Lamps on a small board mark the end of a drone's arm at night, and this part covers them and should let them be seen well off to the side. It drops into a recess 1.5 mm deep in the housing's face. With the arm's axis as origin, the recess is 31.0 mm wide from 18.7 mm above down to 6 mm below, and narrows to 23 mm at 25 mm below; its corners are rounded 2.5 mm at the top, 20 mm where the sides turn in and 5 mm at the bottom. Screws of M2.5 with 4.7 mm heads pass at (±10, 15.7) and (0, -13.7), each onto a post level with the recess's floor. The board, 25 x 18 mm and centred 2.5 mm above the axis, faces out 3 mm behind that floor. Expect rain, grit and knocks in the transport case; 1,200 a year.

Clear polycarbonate takes knocks that would crack acrylic, and moulding gives the curved cover without polishing.

The base is a 1.5 mm plate that fills the recess flush, with 0.1 mm of gap all round. Three 2.9 mm holes lie over the posts, so the screws press the plate against solid support and don't bend it. Screwed down dry, the plate lets rain creep through the 0.1 mm gap and the screw holes to the board. So a thin bead of alkoxy-cure silicone, which doesn't attack polycarbonate, goes all round the edge of the recess's floor, and round the hole in each post. The screws are tightened while it is wet, so that it squeezes out and the plate still seats on the posts. To change the board, the bead has to be cut.

Over the lamps the plate rises into a dome, 26 x 22 mm at its foot and 3.5 mm high, with sides leaning 25 degrees. Light leaves through those sides as well as the front, which a flat plate flush with the housing wouldn't allow. The dome is hollow, with a 1.5 mm roof and sides about 2 mm thick, close enough to the plate to limit sink marks.

Its foot, rounding included, keeps at least 0.8 mm from the screw heads. The corner at the foot is rounded 0.75 mm to spare the plastic a notch. The gate sits on the back below the dome, out of the light's way.

CAD program (build123d, mm):

```python
"""Light lens."""

import functools
import math
from build123d import *

CLEAR = {2.5: 2.9, 3: 3.4, 4: 4.5}
UP = (0, 0, 1)
MOUNT_R = 16.5
MOUNT_TOP = 20
TIP_SCREWS = [(10, 15.7), (-10, 15.7), (0, -13.7)]
TIP_RIM = 1
TIP_BOTTOM = -26
TIP_FOOT = 12.5
LENS_T = 1.5


def symmetric(half):
    """A whole outline from its right half, given from bottom to top."""
    return [*half, *((-p[0], *p[1:]) for p in reversed(half))]


def level(points, z):
    return [(x, y, z) for x, y in points]


def outline(points, radius=0):
    """A face through (x, y) or (x, y, corner radius)."""
    if sum(a[0] * b[1] - a[1] * b[0] for a, b in zip(points, [*points[1:], points[0]])) < 0:
        points = points[::-1]
    corners, ends, edges = [Vector(*p[:2]) for p in points], [], []
    for k, (p, corner) in enumerate(zip(points, corners)):
        back, on = (corners[k - 1] - corner).normalized(), (corners[(k + 1) % len(points)] - corner).normalized()
        r, half = p[2] if len(p) > 2 else radius, math.radians(back.get_angle(on)) / 2
        ends.append((corner + back * (r / math.tan(half)), corner + on * (r / math.tan(half))))
        if r:
            edges.append(Edge.make_three_point_arc(ends[k][0], corner + (back + on).normalized() * (r / math.sin(half) - r), ends[k][1]))
        edges.append(k)
    runs = [(ends[k][1], ends[(k + 1) % len(ends)][0]) for k in range(len(ends))]
    return Face(Wire([Edge.make_line(*runs[e]) if isinstance(e, int) else e for e in edges]))


def rectangle(x0, x1, y0, y1, radius=0):
    return outline([(x0, y0), (x1, y0), (x1, y1), (x0, y1)], radius)


def prism(face, z0, z1, mode=Mode.ADD, plane=Plane.XY, taper=0):
    """Extrudes a face of the plane from z0 to z1 along its normal."""
    solid = extrude(face, abs(z1 - z0), taper=taper, mode=Mode.PRIVATE).solid()
    return add(plane * Pos(Z=z0) * (solid if z1 > z0 else solid.mirror(Plane.XY)), mode=mode)


def rod(at, way, d, length, mode=Mode.ADD, draft=0):
    """A round boss or hole from a point, or from each of a list; draft makes it narrower toward its far end."""
    with Locations(*(Plane(p, z_dir=way) for p in (at if isinstance(at, list) else [at]))):
        if draft:
            return Cone(d / 2, d / 2 - length * math.tan(math.radians(draft)), length, align=(Align.CENTER, Align.CENTER, Align.MIN), mode=mode)
        return Cylinder(d / 2, length, align=(Align.CENTER, Align.CENTER, Align.MIN), mode=mode)


def hole(at, way, d, depth, draft=0):
    rod(at, way, d, depth, Mode.SUBTRACT, draft)


def tip_plan(inset):
    return outline(symmetric([(TIP_FOOT - inset, TIP_BOTTOM + inset, 6 - inset), (MOUNT_R - inset, -6, 20), (MOUNT_R - inset, MOUNT_TOP - 0.3 - inset, 3.5 - inset)]))


def lens_dome(inset):
    with BuildPart() as dome:
        prism(rectangle(-13 + inset, 13 - inset, -10 + inset, 12 - inset, 7 - inset), LENS_T - 1.2 * inset, LENS_T + 3.5 - inset, taper=25)
        if inset:
            fillet(dome.edges().group_by(Axis.Z)[-1], LENS_T / 2)
    return dome.part


@functools.cache
def lens_skin():
    with BuildPart() as skin:
        prism(tip_plan(TIP_RIM + 0.1), 0, LENS_T)  # bedded in alkoxy-cure silicone, against rain
        add(lens_dome(0))
        fillet(skin.faces().filter_by_position(Axis.Z, LENS_T, LENS_T)[0].inner_wires()[0].edges(), LENS_T / 2)
        hole(level(TIP_SCREWS, 0), UP, CLEAR[2.5], LENS_T)
    return skin.part


with BuildPart() as lens:
    add(lens_skin())
    add(lens_dome(LENS_T), mode=Mode.SUBTRACT)

result = lens.part
```
